Air cylinders travel in cartons with their rod threads exposed, and a dented thread means a return. A cover is wanted for that thread.

- Thread: M27x2, standing 39.5 clear of a hexagon nut 41 across flats. The end has a 1.5 chamfer.
- It must stay on through handling and come off by hand, without a tool and without turning.
- It should take knocks against other metal parts.
- It is thrown away at installation, so pennies matter.
- 12,000 a year.

A soft cap that stretches onto the thread needs no thread of its own, so it pushes on and pulls off. I mould it in TPE over a plain core.

The inside is 27 across at the mouth and narrows by 0.55° a side. At the rod's tip, 39.5 in, it would be 26.2 free, so it stretches about 3 per cent there and grips. The same taper lets it strip off the core.

The cap is 48 long with 46.4 inside. It can rest on the nut and still keep about 7 of air ahead of the rod's end, where most knocks come. The wall is an even 1.6, and the closed end is rounded to 5 outside, with no sharp corner to tear.

The part in build123d (millimetres):

```python
"""Thread cap."""

from math import radians, tan
from build123d import *

ROD_M = 27
CAP_L, CAP_T, CAP_R = 48, 1.6, 5
CAP_DRAFT = 0.55  # stretches onto the rod's thread
UP = (Align.CENTER, Align.CENTER, Align.MIN)


def slope(angle):
    return tan(radians(angle))


def cap_form(wall):
    """The inside of the thread cap, grown by wall."""
    radius, length = ROD_M / 2 + wall, CAP_L - CAP_T + wall
    with BuildPart() as form:
        Cone(radius, radius - length * slope(CAP_DRAFT), length, align=UP)
        fillet(form.edges().group_by(Axis.Z)[-1], CAP_R - CAP_T + wall)
    return form.part


with BuildPart() as cap:
    add(cap_form(CAP_T))
    add(cap_form(0), mode=Mode.SUBTRACT)

result = cap.part
```
